- Carries a worm and a mitre gear in the drive of a robot's turning face. Datum: the middle of the worm's thread, z up the shaft.
- Worm: 3 mm bore, slides on, fills z = -7.5 to 4.5. A 1.5 mm spring pin crosses it at z = -5.7.
- Ball bearings, 3 mm bore, 2.5 mm wide, lie against both ends of the worm. The lower one is bonded to the shaft.
- Mitre gear: 3 mm bore, z = 11.2 to 18.4, held by an M2.5 set screw at z = 13.6. The mating gear lies beyond it.
- Peak torque 0.0226 N m. The gear's teeth push sideways with 5.5 N at about z = 18.
- Greased, indoors, 3840 rpm at most.
- 200 a year.

The worm's own end faces locate both bearings, so the shaft needs no shoulders. It can be a plain pin cut from thin bar, with both ends chamfered to enter the bearings.

The gear overhangs the upper bearing by about 12 mm. That gives 5.5 x 12.3 = 68 N mm, or 26 MPa in a 3 mm shaft. Stainless 303 takes this easily, cuts well and doesn't rust.

I grind it to 2.975 mm. The worm then slides on, and the gap leaves room for the retaining compound in the lower bearing. A 1.5 mm hole crosses it for the worm's pin.

At the top, a flat 6.8 mm long, 1.1 mm from the axis, gives the set screw a seat, so the gear cannot slip and the screw's burr cannot jam it. The shaft is 28.7 mm long. It ends flush with the gear and 0.3 mm below the lower bearing.

The model, in CadQuery:

```python
"""Cross shaft."""

import cadquery as cq

FORK = 24
EDGE = 0.3  # edge breaks and lead-ins
FLOOR = 2
FLOOR_Z = FORK / 2 + FLOOR
CROSS_BEARING = (3, 6, 2.5, 7.2, 0.6)
SHAFT_D, SHAFT_FLAT, FLAT_L = 3, 1.1, 6.8
MOTOR_RISE = 8.2
SHAFT_GAP = 3.8
FACE_MOTOR_Z = FLOOR_Z + MOTOR_RISE
FACE_THREAD = 8.4
WORM_HUB = 3
WORM_FACE = 0.3
PIN_D = 1.5
PIN_Z = -(FACE_THREAD + WORM_HUB) / 2
CROSS_BOTTOM = -FACE_THREAD / 2 - WORM_HUB - WORM_FACE


def shaft_flat(end):
    """The flat for a mitre gear's set screw, toward +Y."""
    return (
        cq.Workplane("XY", origin=(0, SHAFT_FLAT, end - FLAT_L))
        .box(2 * SHAFT_D, SHAFT_D - SHAFT_FLAT, FLAT_L, centered=(True, False, False))
    )


CROSS_ENDS = (CROSS_BOTTOM - CROSS_BEARING[2] - EDGE, FACE_MOTOR_Z - SHAFT_GAP)
CROSS_D = SHAFT_D - 0.025  # the worm slides on; retaining compound holds the lower bearing

pin_hole = (
    cq.Workplane("XZ", origin=(0, 0, PIN_Z))
    .circle(PIN_D / 2)
    .extrude(SHAFT_D, both=True)
)

shaft = (
    cq.Workplane("XY", origin=(0, 0, CROSS_ENDS[0]))
    .circle(CROSS_D / 2)
    .extrude(CROSS_ENDS[1] - CROSS_ENDS[0])
    .edges("%CIRCLE")
    .chamfer(EDGE)
    .cut(shaft_flat(CROSS_ENDS[1]))
    .cut(pin_hole)
)

result = shaft
```
